Two fingers close on objects under water, and each hangs on two parallel links. Design one finger; it must serve on both sides. Datum: the inner link's pin; x aft, y away from the other finger, mm.

- Link pins: 3 across, at (0, 0) and (7, 7.5). They must stay fixed in the finger and turn in the links.
- Links: 10 thick, 6.4 wide, running aft from the pins, at −33° (jaws open, toward the other finger) to 4° (jaws shut) to the x axis.
- With the jaws shut, the plane midway between the fingers is at y = −8.1. The faces should almost meet there.
- Grip at least 25 of length ahead of the pin, on wet, smooth objects too.
- Loads: 110 N square to the face, anywhere along it; up to 400 N on a pin.
- Sea water and sand. 600 a year.

The finger is milled from 6061-T6 bar, 18 wide, and anodised against sand and salt. It is symmetrical about its mid-plane, so it can be turned over for the other side.

The gripping face lies at y = −8 and runs 31 ahead of the pin. Crossed V-grooves, 0.6 deep at 2.5 pitch, give edges that bite on wet, smooth work.

From behind, a 10.2 channel leaves a 3.5 face wall and two 3.9 cheeks. At the heel it goes right through, so the links can swing. Pin holes are 2.98, a press fit; 400 N bears there with 400 / (2 × 3.9 × 3) = 17 MPa. A third pin hole crosses the channel at (−16, −1.5).

The cheeks taper to nothing at the tip, which keeps it slim. Six millimetres from the tip, with only the 2.9 under the grooves counted, 110 N gives 110 × 6 / (18 × 2.9² / 6) = 26 MPa. Further back the lever grows, but the deeper cheeks keep the stress below this.

The model, in CadQuery:

```python
"""Finger."""

import math
import cadquery as cq

LINK_OFFSET = (7, 7.5)
LINK_T = 10
LINK_PLAY = 0.2
PIN_PRESS = 2.98
FINGER_PLAN, FINGER_T, FINGER_WALL, FINGER_TIP_PIN = [(-31, -8, 1), (2, -8, 2), (12.5, 5, 3), (9, 13.5, 3), (-31, -4.5, 1)], 18, 3.5, (-16, -1.5)
SERRATION_PITCH, SERRATION_DEPTH, SERRATION_ANGLE, SERRATIONS = 2.5, 0.6, 120, (10, 7)
PORT = (0, -1, 0)
SIDES = (-1, 1)


def block(xs, ys, zs):
    size = [abs(b - a) for a, b in (xs, ys, zs)]
    return cq.Workplane("XY").box(*size, centered=False).translate((min(xs), min(ys), min(zs)))


SLOT_HALF = LINK_T / 2 + LINK_PLAY / 2
FINGER_PINS, FINGER_HEEL = [(0, 0), LINK_OFFSET, FINGER_TIP_PIN], 4


def serration_lines():
    """The roots of the V-grooves that cross on the gripping face, so that wet, smooth work does not slide."""
    (tip, face, _), (heel, *_) = FINGER_PLAN[:2]
    y, (cross, long) = face + SERRATION_DEPTH, SERRATIONS
    lines = [[(tip + (k + 1) * SERRATION_PITCH, y, s * (FINGER_T / 2 + 3)) for s in SIDES] for k in range(cross)]
    return lines + [[(x, y, (k - (long - 1) / 2) * SERRATION_PITCH) for x in (tip - 3, heel + 3)] for k in range(long)]


vee = [(0, 0), *[(1, s * math.tan(math.radians(SERRATION_ANGLE / 2))) for s in SIDES]]

finger = cq.Workplane("XY").polyline([c[:2] for c in FINGER_PLAN]).close().extrude(FINGER_T / 2, both=True)
for u, v, radius in FINGER_PLAN:
    finger = finger.edges("|Z").edges(cq.selectors.NearestToPointSelector((u, v, 0))).fillet(radius)

heel_slot = block((-FINGER_HEEL, 20), (-20, 20), (-SLOT_HALF, SLOT_HALF)).edges("|Y and <X").fillet(3.2)
pins = cq.Workplane("XY").pushPoints(FINGER_PINS).circle(PIN_PRESS / 2).extrude(FINGER_T, both=True)
finger = (
    finger
    .cut(block((-40, 20), (FINGER_PLAN[0][1] + FINGER_WALL, 20), (-SLOT_HALF, SLOT_HALF)))
    .cut(heel_slot)
    .cut(pins)
)

for start, end in serration_lines():
    way = cq.Vector(*end) - cq.Vector(*start)
    groove = cq.Workplane(cq.Plane(origin=start, xDir=PORT, normal=way)).polyline(vee).close().extrude(way.Length)
    finger = finger.cut(groove)

result = finger
```
